Wall for one side of a quadcopter's rear electronics bay; it also props the deck under the battery. The same piece serves both sides.

Measure u along the wall from the front post's axis and z up from the floor, in mm.
- Front post: 6 in diameter at u = 0. Rear post: at u = 92.1, in a sleeve 8.5 in diameter.
- The posts hold the deck at z = 20.0, within ±0.02; the wall must sit without play.
- Floor, 3 thick, with slots 5.1 x 2.3 at u = 24 and 79.5. Deck, 2 thick, with one such slot at u = 35.
- A transmitter board crosses the wall's line from u = 39 to 76, 3 above the floor. Its parts reach z = 15, but only z = 9 beyond u = 66.
- Deck load: part of a 38 N battery force.
- Outdoors, with vibration; 1,000 a year, cheap and light.

The board's passage shapes this wall. I rout it from 2 mm phenolic sheet, 84 mm long, which leaves about 0.5 mm to the front post and 0.4 mm to the rear sleeve.

An arch open to the floor runs from u = 38.5 to 77. It is 17 mm high, but only 9.5 mm over the last 10 mm, where the rear post stands further forward above the board's low parts. That post meets the deck nearer the middle of the span. A 3 mm lintel joins the posts, and a window lightens the rear end. Forward of the arch the wall drops to a rail 7 mm high.

The height is 20.08 mm, so the deck pinches it. A routed edge at the usual ±0.1 mm could lose that pinch, so this height is held to ±0.02 mm, which leaves at least 0.04 mm over the tallest posts. The top edge slopes away beyond u = 79, which keeps the bearing between there and the upper tab. Tabs 5 mm long end about 0.2 mm inside the outer faces of deck and floor, and round reliefs let their shoulders seat.

CAD program (CadQuery, mm):

```python
"""Side plate, drawn lying flat: X is u, Y is the height z above the floor, and the thickness runs along Z."""

import cadquery as cq

MIDDLE_T = 3
TOP_T = 2
SHORT_POST = 20
PINCH = 0.04  # at each end of the upright plates and the tail sleeves, so that the deck's screws clamp them
TAB = 5
TAB_SHORT = 0.2
TAB_LEAD = 0.5
TAB_RELIEF = 1.2
SIDE_T, SIDE_FROM, SIDE_TO, SIDE_STEP, SIDE_RAIL, SIDE_LINTEL, SIDE_R = 2, 3.5, 87.5, 35, 7, 17, 1.2
SIDE_TOP, SIDE_KNEE, SIDE_DROP = (SIDE_STEP - TAB / 2, 79), 13, 0.5  # the edge that the deck bears on, and its slopes
ARCH_FROM, ARCH_POST = 38.5, (67, 71)  # the transmitter passes through the arch
ARCH_TO, ARCH_SILL = 77, (9.5, 11.5)  # below its sill the rear post steps back to clear a 37 mm board
WINDOW_FROM, WINDOW_TO, WINDOW_LOW = 79.5, 85, 3
SIDE_ARCH = [
    (ARCH_FROM, 0, 0), (ARCH_FROM, SIDE_LINTEL, SIDE_R), (ARCH_POST[0], SIDE_LINTEL, SIDE_R),
    (ARCH_POST[0], ARCH_SILL[0], SIDE_R), (ARCH_TO, ARCH_SILL[0], SIDE_R), (ARCH_TO, 0, 0),
]
SIDE_WINDOW = [
    (WINDOW_FROM, WINDOW_LOW), (WINDOW_TO, WINDOW_LOW), (WINDOW_TO, SIDE_LINTEL),
    (ARCH_POST[1], SIDE_LINTEL), (ARCH_POST[1], ARCH_SILL[1]), (WINDOW_FROM, ARCH_SILL[1]),
]
SIDE_LOWER_TABS, SIDE_UPPER_TABS = [24, ARCH_TO + TAB / 2], [SIDE_STEP]
SIDES = (-1, 1)


def profile(corners):
    """A plate through corners (x, y, radius)."""
    plate = cq.Workplane("XY").polyline([c[:2] for c in corners]).close().extrude(SIDE_T)
    for x, y, radius in corners:
        if radius:
            plate = plate.edges(cq.selectors.NearestToPointSelector((x, y, SIDE_T / 2))).fillet(radius)
    return plate


def with_tabs(blank, tabs, edge, length):
    """A blank with tabs on one edge, and the cutter's relief wherever a shoulder meets one; a negative length points down."""
    reliefs = [(u + side * (TAB / 2 + TAB_RELIEF), edge) for u in tabs for side in SIDES]
    solid = blank.solids().val()
    reliefs = [(x, y) for x, y in reliefs if solid.isInside(cq.Vector(x, y, SIDE_T / 2), 1e-6)]
    plate = blank.cut(cq.Workplane("XY").pushPoints(reliefs).circle(TAB_RELIEF).extrude(SIDE_T))
    for u in tabs:
        a, b, tip = u - TAB / 2, u + TAB / 2, edge + length
        plate = plate.union(profile([(a, edge, 0), (b, edge, 0), (b, tip, TAB_LEAD), (a, tip, TAB_LEAD)]))
    return plate


height = SHORT_POST + 2 * PINCH
blank = profile([
    (SIDE_FROM, 0, 0), *SIDE_ARCH, (SIDE_TO, 0, 0), (SIDE_TO, height - SIDE_DROP, 0), (SIDE_TOP[1], height, 0), (SIDE_TOP[0], height, 0),
    (SIDE_STEP, SIDE_KNEE, SIDE_R), (SIDE_STEP, SIDE_RAIL, SIDE_R), (SIDE_FROM, SIDE_RAIL, SIDE_R),
])
footed = with_tabs(blank, SIDE_LOWER_TABS, 0, TAB_SHORT - MIDDLE_T)
plate = with_tabs(footed, SIDE_UPPER_TABS, height, TOP_T - TAB_SHORT)

result = plate.cut(profile([(u, z, SIDE_R) for u, z in SIDE_WINDOW]))
```
